- Upper half of a folding quadcopter's body, with the upper halves of its four arm mounts. 50,000 a year.
- Datum: craft's middle, y to the tail, z from the ground.
- Lower shell: meets at z 28.3; four 1.7 mm tapping screws from below at (±19.8, ±40). Its pivot posts, top z 27, take the upper half's screw bosses in 3.95 mm bores, down to z 25.6.
- Arms: pivots at (±53.2, ±56.8), mounts splayed 40° from the cross axis. Knuckle top z 30.7, bore 9.2. Front arms swing 142°, rear 124°. A pivot screw comes from below.
- Each arm sends two 0.65 and two 0.5 mm wires up through its pivot to the flight board.
- Flight board: 34 x 56, top face z 31.4, four screws from below at (±14, -17) and (±14, 33).
- GPS module: 22 square, 6.6 high, centred at y -36, close under a 1.1 thick snap-on cover with six hooks at x ±16, y -51, 5.5 and 46.5.
- Battery top: z 28.1, behind y -1.
- Load: 15 N up or down, 43.5 mm beyond a pivot.
- Nose: a light strip's window, 42.8 wide, z 28.3 to 39.6. Behind it a light board, 32 x 8 x 0.8, stands upright in slots, rear face at y -60.3, z 28.3 to 36.3.
- Power button at y 28: flange 11 x 7.8, underside z 43.0.

Shell and arm mounts are one ABS moulding, so the 15 N load crosses no joint between pivot and body. Walls are 1.2 mm; the mounts' tops are 1.5 mm, and 1.0 mm under their sunk panels. The load bends a mount's root with about 1.1 N m, so a 1.3 mm web leads from each mount past the thin side wall towards the shell screw's boss and the deck.

Each pivot is a 9 mm spigot with a separate 3.8 mm screw boss inside it. The ring between them, open on one side, is the wires' way up. A rib at z 30.8, 0.1 above the knuckle, keeps the arm from tipping. Two pairs of jaws 1.0 mm apart squeeze a 0.65 and a 0.5 mm wire by 0.15, so the wires stay put while the shells close.

The deck lies below the cover. It has a sunk tray for the GPS module, a well for the button, windows for plugs and hooks, and bosses underneath for the flight board. Ribs over the battery keep it down. Nearly everything draws vertically, and the parting line steps up at the arm gaps and the nose window.

The part in build123d (millimetres):

```python
"""Upper shell."""

import functools
from math import atan2, cos, degrees, hypot, radians, sin, tan
from build123d import *

DRAFT = 0.75
PILOT_D = 1.35
CLEAR_D = 1.9
BOSS_D = 3.8
WALL = 1.2
SEAM = 28.3
CREASE = 37.8
CROWN = 45.9
NOSE = -66
ROOF_ACROSS = 160  # radius of the roof across the body
ROOF_FRONT, ROOF_REAR = (-25, 160), (20, 520)  # where the roof starts to fall, and its radius
PLAN = [  # half outlines from nose to tail: crease, edge of the cover, belly
    ((22.7, NOSE), (20.0, NOSE), (16.5, NOSE)),
    ((25.2, -59.5), (20.3, -59.5), (18.6, -59.5)),
    ((27.3, -51), (20.6, -51), (21.2, -51)),
    ((28.8, -39), (21.0, -39), (23.4, -39)),
    ((29.5, -20), (21.3, -20), (24.2, -20)),
    ((29.6, 5), (21.4, 5), (24.2, 5)),
    ((29.3, 30), (21.2, 30), (23.9, 30)),
    ((28.2, 47), (19.8, 45), (23.4, 45)),
    ((26.3, 57), (18.3, 53), (22.2, 54)),
    ((22.5, 62), (15.5, 56.8), (19.0, 58.5)),
    ((13, 65), (9, 58.5), (11, 60.8)),
    ((0, 66), (0, 59), (0, 61.5)),
]
SIDE_FLARE = 0.4  # the seam stands so far outside the crease
COVER_T, COVER_PROUD, COVER_LAND, COVER_FRONT = 1.1, 0.3, 0.6, -64.7
DECK = COVER_T + WALL  # underside of the deck, below the roof
VENT_W, VENT_PITCH, VENT_FIRST, VENT_SLANT = 1.5, 4.7, (23.0, -34.4), 44
VENT_LENGTHS, VENT_STEP_IN = (6.4, 6.0, 5.3, 4.4), 0.3
DIMPLE_X, DIMPLE_YS, DIMPLE_SIZE, DIMPLE_FLOOR = 25.2, (1.8, 11.6), (3.2, 7.4), 40.2
STRIP_HALF, STRIP_TOP, STRIP_EAVES, STRIP_T = 21.4, 39.6, 38.4, 1.3
STRIP_LIP = 1.4
LIP_BACK = NOSE + 0.75
BUTTON_Y = 28
BUTTON_SIZE = (8.6, 5.4)
BUTTON_SEAT = 41.5
BODY_SCREWS = [(x, y) for y in (-40, 40) for x in (19.8, -19.8)]
ROOF_RAIL_X, ROOF_RIB_Y = 10.5, 40.1  # the battery's roof
HOOK_X = 16
HOOK_YS = (-51, 5.5, 46.5)
HOOK_W = 4
HOOK_DROP = 10
GPS_Y, GPS_SIZE, GPS_FLOOR = -36, 22, 35.7
PIVOT_X, PIVOT_Y = 53.2, 56.8
SPLAY, RIGGER_TAPER, RIGGER_R, RIGGER_LENGTH = 40, 3.5, 9.5, 50
RIGGER_TOP = 34.4
RIGGER_BEVEL = 2.4
RIGGER_CEILING = 32.9
PANEL_R, PANEL_DEPTH, PANEL_ROOT = 3.6, 0.5, [(-25.5, 3.4), (-20.5, -4.8)]
FORK_HIGH = 30.8
WEB_T = 1.3
OUTER_WEB = (-35.4, -22, -8.1)
FOLD_FRONT, FOLD_REAR = 142, 124
SPIGOT_D = 9
SPIGOT_HIGH = 29
PIVOT_SEAT = 24.4
PIVOT_BOSS = PIVOT_SEAT + WALL  # the upper shell's boss pilots in the lower spigot, below the wires
WIRE_LANE, WIRE_GAP, WIRE_CLIPS = 2.8, 1.0, (-19, -26)  # two pairs of jaws in each outrigger squeeze the wires, a motor wire beside an LED wire
ARM_LENGTH = 43.5
KNUCKLE_R, SHOULDER, ARM_ROOT, ARM_NECK = 7.2, 3, 8.9, 6.4  # half widths at the shoulder and at the rotor axis
CASE_REAR = 72.5
BOARD, BOARD_Y, BOARD_Z = (34, 56, 1), 8, 30.4
BOARD_TOP = BOARD_Z + BOARD[2]
BOARD_HOLES = [(x, y) for y in (-25, 25) for x in (14, -14)]
GPS_SOCKET = (6.8, -23)
NOSE_BOARD = (32, 8, 0.8)
NOSE_BOARD_Y = -60.3
NOSE_RIB_X = 14.5
CORNERS = [("front left", 1, -1, FOLD_FRONT, -1, 97), ("front right", -1, -1, FOLD_FRONT, 1, 84),
           ("rear left", 1, 1, FOLD_REAR, 1, 93), ("rear right", -1, 1, FOLD_REAR, -1, 87)]


def rod(d, z0, z1, at=(0, 0), d1=None):
    """A cylinder along z, or a cone from d at z0 to d1 at z1."""
    plane = Plane((at[0], at[1], z0), x_dir=(1, 0, 0), z_dir=(0, 0, 1 if z1 > z0 else -1))
    return Solid.make_cylinder(d / 2, abs(z1 - z0), plane) if d1 is None else Solid.make_cone(d / 2, d1 / 2, abs(z1 - z0), plane)


def peg(d, tip, root, at=(0, 0), draft=DRAFT):
    """A boss or core pin, d across at its tip, that grows toward its root."""
    return rod(d, tip, root, at, d + 2 * abs(root - tip) * tan(radians(draft)))


def pilot(mouth, depth, at):
    """The cored hole of a tapping screw, with its lead-in; depth is signed."""
    way = 1 if depth > 0 else -1
    return turned([(0, mouth), (CLEAR_D / 2, mouth), (PILOT_D / 2, mouth + 0.3 * way), (PILOT_D / 2, mouth + depth), (0, mouth + depth)]).translate((at[0], at[1], 0))


def turned(profile):
    """A solid of revolution about z from (radius, height) corners."""
    return Solid.revolve(Face(Wire.make_polygon([(r, 0, z) for r, z in profile])), 360, Axis.Z)


def grown(points, by):
    """A polygon's corners, with every side moved outward."""
    turn = 1 if sum(a[0] * b[1] - a[1] * b[0] for a, b in zip(points, points[1:] + points[:1])) > 0 else -1
    out = []
    for a, b, c in zip(points[-1:] + points[:-1], points, points[1:] + points[:1]):
        m, n = Vector(b[1] - a[1], a[0] - b[0]).normalized() * turn, Vector(c[1] - b[1], b[0] - c[0]).normalized() * turn
        p = Vector(b) + (m + n) * (by / (1 + m.dot(n)))
        out.append((p.X, p.Y))
    return out


def rib(points, tip, root, draft=DRAFT):
    """A rib or pocket with this outline at its tip, that grows toward its root."""
    wide = grown(points, abs(root - tip) * tan(radians(draft)))
    return Solid.make_loft([Wire.make_polygon([(x, y, z) for x, y in p]) for p, z in ((points, tip), (wide, root))], ruled=True)


def rect(x0, x1, y0, y1):
    return [(x0, y0), (x1, y0), (x1, y1), (x0, y1)]


def oval(size, levels, at=(0, 0)):
    """A slot-shaped solid through levels of (height, growth a side)."""
    wires = []
    for z, by in levels:
        c, r = (size[0] - size[1]) / 2, size[1] / 2 + by
        wires.append(Wire([Edge.make_line((-c, -r, z), (c, -r, z)), Edge.make_three_point_arc((c, -r, z), (c + r, 0, z), (c, r, z)),
                           Edge.make_line((c, r, z), (-c, r, z)), Edge.make_three_point_arc((-c, r, z), (-c - r, 0, z), (-c, -r, z))]))
    return Solid.make_loft(wires, ruled=True).translate((at[0], at[1], 0))


def across(profile, x0, x1):
    """A (y, z) outline drawn out along x."""
    return Solid.extrude(Face(Wire.make_polygon([(x0, y, z) for y, z in profile])), (x1 - x0, 0, 0))


def both(*shapes):
    """The shapes and their mirror images on the other side of the craft."""
    return [*shapes, *(s.mirror(Plane.YZ) for s in shapes)]


def polar(r, angle):
    return r * cos(radians(angle)), r * sin(radians(angle))


def roof_z(x, y):
    front, rear = min(y - ROOF_FRONT[0], 0), max(y - ROOF_REAR[0], 0)
    return CROWN - x**2 / (2 * ROOF_ACROSS) - front**2 / (2 * ROOF_FRONT[1]) - rear**2 / (2 * ROOF_REAR[1])


@functools.cache
def under_roof(drop):
    """All that lies more than drop below the roof."""
    sections = []
    for y in range(-72, 73, 9):
        a, b, c = [(x, y, roof_z(x, y) - drop) for x in (-36, 0, 36)]
        sections.append(Wire([Edge.make_three_point_arc(a, b, c), *Wire.make_polygon([c, (36, y, SEAM - 5), (-36, y, SEAM - 5), a], close=False).edges()]))
    return Solid.make_loft(sections)


def outline(half, z, inset=0.0, front=NOSE):
    """A level outline: a straight nose, and a curve down each side to the tail."""
    crease, steps, points = [row[0] for row in PLAN], [0], []
    for a, b in zip(crease, crease[1:]):
        steps.append(steps[-1] + hypot(b[0] - a[0], b[1] - a[1]))
    for k, (x, y) in enumerate(half):
        a, b = crease[max(k - 1, 0)], crease[k + 1] if k + 1 < len(crease) else (-crease[k - 1][0], crease[k - 1][1])
        way = Vector(b[0] - a[0], b[1] - a[1]).normalized()
        points.append(Vector(x - inset * way.Y, y + inset * way.X, z))
    start, end = (points[1] - points[0]) / steps[1], Vector(-points[-2].X / (steps[-1] - steps[-2]), 0)
    points[0] += start * ((front - points[0].Y) / start.Y)
    left = Edge.make_spline(points, [start, end], parameters=steps, scale=False)
    return Wire([Edge.make_line((-points[0].X, front, z), points[0]), left, left.mirror(Plane.YZ)])


@functools.cache
def upper_hull(inset=0.0):
    """Steep sides from the seam to the crease, then the sloping band that runs up to the cover."""
    crease, ridge = [row[0] for row in PLAN], []
    for (cx, cy), (ex, ey), _ in PLAN:
        reach = (CROWN - CREASE) / (roof_z(ex, ey) - COVER_PROUD - CREASE)
        ridge.append((cx + (ex - cx) * reach, cy + (ey - cy) * reach))
    return Solid.make_loft([outline(crease, SEAM - inset, inset - SIDE_FLARE, NOSE - 0.2 + inset), outline(crease, CREASE - inset / 2, inset, NOSE + inset),
                            outline(ridge, CROWN - inset / 2, inset - COVER_LAND, NOSE + 0.2 + inset)], ruled=True)


def cover_prism(margin):
    return Solid.extrude(Face(outline([row[1] for row in PLAN], CREASE - 1, -margin, COVER_FRONT - margin)), (0, 0, 12))


def rigger_place(side, end):
    """On the pivot, x pointing out along the outrigger."""
    return Location((side * PIVOT_X, end * PIVOT_Y, 0), (0, 0, degrees(atan2(end * sin(radians(SPLAY)), side * cos(radians(SPLAY))))))


def on_riggers(make):
    """make(fold), drawn for an arm that folds toward +y, on each of the four outriggers."""
    return [rigger_place(side, end) * (make(fold) if side * end < 0 else make(fold).mirror(Plane.XZ)) for _, side, end, fold, *_ in CORNERS]


def tongue(levels):
    """An outrigger, tapering to a round tip about the origin, through levels of (height, tip radius)."""
    t, wires = radians(RIGGER_TAPER), []
    for z, r in levels:
        x, y, root = r * sin(t), r * cos(t), r / cos(t) + RIGGER_LENGTH * tan(t)
        sides = Wire.make_polygon([(x, y, z), (-RIGGER_LENGTH, root, z), (-RIGGER_LENGTH, -root, z), (x, -y, z)], close=False)
        wires.append(Wire([Edge.make_three_point_arc((x, -y, z), (r, 0, z), (x, y, z)), *sides.edges()]))
    return Solid.make_loft(wires, ruled=True)


def upper_rigger(inset=0.0):
    top = RIGGER_TOP - inset / WALL * (RIGGER_TOP - RIGGER_CEILING)
    return tongue([(SEAM - inset, RIGGER_R - inset), (RIGGER_TOP - RIGGER_BEVEL - inset / 2, RIGGER_R - 0.1 - inset), (top, RIGGER_R - RIGGER_BEVEL - inset / 3)])


def root_webs(webs, tip, root, hull, rigger):
    """Webs that lead each outrigger's bending past the thin side wall, to the shell screw's column and the deck."""
    pieces = []
    for x0, x1, y in webs:
        web = rib(rect(x0, x1, y - WEB_T / 2, y + WEB_T / 2), tip, root, 0.6)
        pieces += [placed & hull for placed in on_riggers(lambda fold: web)] + on_riggers(lambda fold: (web & rigger).solid())
    _, end, y = OUTER_WEB
    tie = rib(rect(end - 3.2, end, y - 2.1, y), tip, root, 0.6)  # joins the outer web to the outrigger's side wall
    return pieces + on_riggers(lambda fold: (tie & rigger).solid())


def fork_outline(fold):
    """The gap that the arm swings in: one wall ends at the open arm's shoulder, the other at the folded arm's side."""
    t, lean = radians(RIGGER_TAPER), degrees(atan2(ARM_ROOT - ARM_NECK, ARM_LENGTH - SHOULDER))
    corner, flank = Vector(SHOULDER, ARM_ROOT + 0.02).rotate(Axis.Z, fold), Vector(polar(1, fold - lean))
    outward = Vector(sin(t), cos(t))
    stop = corner + flank * ((RIGGER_R - corner.dot(outward)) / flank.dot(outward))
    a, b = stop + outward * 3, stop - outward * 4
    return [(a.X, a.Y), (b.X, b.Y), (0, 0), (SHOULDER - 0.02, -4), (SHOULDER - 0.02, -13), (13, -13), (13, 15)]


def upper_fork(fold):
    return rib(fork_outline(fold), FORK_HIGH, SEAM - 1, 0)


def panel(fold):
    """The sunk panel in an outrigger's top."""
    (ax, ay), (bx, by) = PANEL_ROOT
    with BuildPart() as sunk:
        with BuildSketch(Plane.XY.offset(RIGGER_TOP + 0.1)) as shape:
            with BuildLine():
                Polyline((-1, PANEL_R), (ax + 2, ay + 1.8), (ax, ay), (bx - 1.6, by + 1), (bx, by), (-1, -PANEL_R))
                ThreePointArc((-1, -PANEL_R), (PANEL_R - 1.2, 0), (-1, PANEL_R))
            make_face()
        extrude(amount=PANEL_DEPTH + 0.1, dir=(0, 0, -1), taper=20)
    return sunk.part.solid()


def strip_window(margin, y0, y1, drop=0.0):
    """The opening in the nose, less a margin, drawn out along y; drop lowers its top."""
    x, low = STRIP_HALF - margin, SEAM - 1 if margin == 0 else SEAM
    eaves, top = STRIP_EAVES - margin - drop, STRIP_TOP - margin - drop
    sides = Wire.make_polygon([(x - 1.6, y0, eaves), (x - 0.2, y0, eaves - 1.1), (x, y0, low), (-x, y0, low), (0.2 - x, y0, eaves - 1.1), (1.6 - x, y0, eaves)], close=False)
    return Solid.extrude(Face(Wire([*sides.edges(), Edge.make_three_point_arc((1.6 - x, y0, eaves), (0, y0, top), (x - 1.6, y0, eaves))])), (0, y1 - y0, 0))


def nose_opening():
    return [strip_window(0, NOSE - 1, NOSE + 1.8, STRIP_LIP), strip_window(0, NOSE - 1, LIP_BACK)]


def deck_pockets(wall=0.0):
    """The GPS tray, the button's well and the dimples in the band; with a wall, what backs them."""
    half = GPS_SIZE / 2 + 0.3 + wall
    tray = rib(rect(-half, half, GPS_Y - half, GPS_Y + half), GPS_FLOOR - wall, CROWN + 1)
    well = oval(BUTTON_SIZE, [(BUTTON_SEAT - wall, 1.5 + wall), (CROWN + 1, 1.6 + wall)], (0, BUTTON_Y))
    w, l = DIMPLE_SIZE[0] / 2 + wall, DIMPLE_SIZE[1] / 2 + wall
    dimples = [rib(rect(DIMPLE_X - w, DIMPLE_X + w, y - l, y + l), DIMPLE_FLOOR - 1 - wall, CROWN + 1, 1) for y in DIMPLE_YS]
    return [tray, well, *both(*dimples)]


def gps_gate():
    """The notch in the tray's rear wall for the GPS lead."""
    return rib(rect(GPS_SOCKET[0] - 3.8, GPS_SOCKET[0] + 3.8, GPS_Y + 9, GPS_Y + 15), GPS_FLOOR + 0.5, CROWN + 1)


def hook_catch(y):
    return roof_z(HOOK_X, y) - HOOK_DROP


def hook_shoulder(y):
    """The height above which the cover's hook is thicker, so that the deck needs a relief there."""
    return min(roof_z(21.4, y + dy) for dy in (-3, 3)) - COVER_T - 0.1


def hook_reliefs():
    return both(*(rib(rect(HOOK_X - 1, HOOK_X + 0.7, y - HOOK_W / 2 - 0.3, y + HOOK_W / 2 + 0.3), hook_shoulder(y) - 0.2, CROWN) for y in HOOK_YS))


def wire_clips(fold):
    """Jaws with a lead-in, between which the arm's wires are pressed before the shells close."""
    jaw = [(0, RIGGER_CEILING + 0.3), (0, FORK_HIGH), (0.4, FORK_HIGH - 0.6), (1.05, FORK_HIGH - 0.6), (1.1, RIGGER_CEILING + 0.3)]
    return Compound([across([(s * (WIRE_GAP / 2 + y) - WIRE_LANE, z) for y, z in jaw], x - 0.6, x + 0.6) for x in WIRE_CLIPS for s in (1, -1)])


@functools.cache
def make_upper_shell():
    inside = upper_hull(WALL) & under_roof(DECK)
    clip = upper_hull(WALL / 2) & under_roof(DECK - WALL / 2)
    board_screws = [(x, y + BOARD_Y) for x, y in BOARD_HOLES]
    with BuildPart() as shell:
        add(upper_hull() & under_roof(COVER_PROUD))
        add(on_riggers(lambda fold: upper_rigger()))
        add(cover_prism(0.1) - under_roof(COVER_T), mode=Mode.SUBTRACT)
        add(inside, mode=Mode.SUBTRACT)
        add(on_riggers(lambda fold: upper_rigger(WALL)), mode=Mode.SUBTRACT)
        add([*on_riggers(upper_fork), *on_riggers(panel), *nose_opening()], mode=Mode.SUBTRACT)
        # pivots: a screw boss inside a spigot with a gap for the wires, and a rib that keeps the knuckle from tipping
        spigot = turned([(0, SPIGOT_HIGH), (SPIGOT_D / 2 - 0.4, SPIGOT_HIGH), (SPIGOT_D / 2, SPIGOT_HIGH + 0.6), (SPIGOT_D / 2 + 0.04, RIGGER_CEILING + 0.3), (0, RIGGER_CEILING + 0.3)])
        spigot -= peg(SPIGOT_D - 2.1, RIGGER_CEILING + 0.4, SPIGOT_HIGH - 1) + rib(rect(-6, -1.2, -5, -1.4), RIGGER_CEILING + 0.4, SPIGOT_HIGH - 1)
        spigot += rib(rect(-KNUCKLE_R - 1, 0.3 - SPIGOT_D / 2, -0.6, 0.6), FORK_HIGH, RIGGER_CEILING + 0.3)
        add(on_riggers(lambda fold: spigot))
        boss = turned([(0, PIVOT_BOSS), (BOSS_D / 2 - 0.25, PIVOT_BOSS), (BOSS_D / 2, PIVOT_BOSS + 0.4), (BOSS_D / 2 + 0.09, RIGGER_CEILING + 0.3), (0, RIGGER_CEILING + 0.3)])
        add(on_riggers(lambda fold: boss))
        add([jaw for clips in on_riggers(wire_clips) for jaw in clips.solids()])
        # under the deck: bosses, backs of the pockets, catches for the cover, the battery's roof, the nose board's slots
        hanging = [peg(BOSS_D, SEAM, CROWN, at) for at in BODY_SCREWS] + [peg(BOSS_D, BOARD_TOP, CROWN, at) for at in board_screws] + deck_pockets(WALL)
        hanging += both(*(rib(rect(HOOK_X + 0.1, HOOK_X + 1.6, y - 3.3, y + 3.3), hook_catch(y), CROWN, 0.5) for y in HOOK_YS))
        rails = both(rib(rect(ROOF_RAIL_X - WALL / 2, ROOF_RAIL_X + WALL / 2, ROOF_RIB_Y, CASE_REAR), SEAM, CROWN, 0.6))
        hanging += [rib(rect(-19, 19, ROOF_RIB_Y - WALL / 2, ROOF_RIB_Y + WALL / 2), SEAM, CROWN, 0.6), *rails]
        hanging += both(rib(rect(NOSE_RIB_X - WALL / 2, NOSE_RIB_X + WALL / 2, NOSE + STRIP_T + 0.2, -57.5), SEAM + 0.2, CROWN) - rib(rect(12, 17, NOSE_BOARD_Y - 0.9, NOSE_BOARD_Y + 0.1), SEAM + NOSE_BOARD[1], SEAM - 1, 0.6))
        for feature in hanging:
            add(feature & clip)
        for web in root_webs([OUTER_WEB], SEAM, CROWN, clip, upper_rigger(WALL / 2)):
            add(web)
        add([*deck_pockets(), gps_gate(), *hook_reliefs(), rod(2.9, CREASE, CROWN, (0, BUTTON_Y))], mode=Mode.SUBTRACT)
        # windows in the deck, to reach the plugs and for the cover's hooks
        with BuildSketch(Plane.XY.offset(CREASE)):
            Polygon((-11.5, -21.5), (11.5, -21.5), (11.5, -12.5), (HOOK_X - 0.05, -12.5), (HOOK_X - 0.05, 22), (0.05 - HOOK_X, 22), (0.05 - HOOK_X, -12.5), (-11.5, -12.5), align=None)
            with Locations((0, HOOK_YS[2] + 0.5)):
                Rectangle(2 * ROOF_RAIL_X - 3, 9)
            with Locations(*((side * (HOOK_X - 1.25), y) for side in (1, -1) for y in HOOK_YS[::2])):
                Rectangle(2.4, HOOK_W + 1)
        extrude(amount=10, mode=Mode.SUBTRACT)
        # slanted vents by the nose
        with BuildSketch(Plane.XY.offset(CREASE - 1)):
            for k, length in enumerate(VENT_LENGTHS):
                dx, dy = polar(length / 2 - 0.5, -VENT_SLANT)
                for side in (1, -1):
                    with Locations((side * (VENT_FIRST[0] - k * VENT_STEP_IN + dx), VENT_FIRST[1] - k * VENT_PITCH + dy)):
                        RectangleRounded(length, VENT_W, 0.4, rotation=-side * VENT_SLANT)
        extrude(amount=10, mode=Mode.SUBTRACT)
        add([pilot(SEAM, 6, at) for at in BODY_SCREWS] + [pilot(BOARD_TOP, 5, at) for at in board_screws], mode=Mode.SUBTRACT)
        add(on_riggers(lambda fold: pilot(PIVOT_BOSS, 6.5, (0, 0))), mode=Mode.SUBTRACT)
    return shell.part


result = make_upper_shell()
```
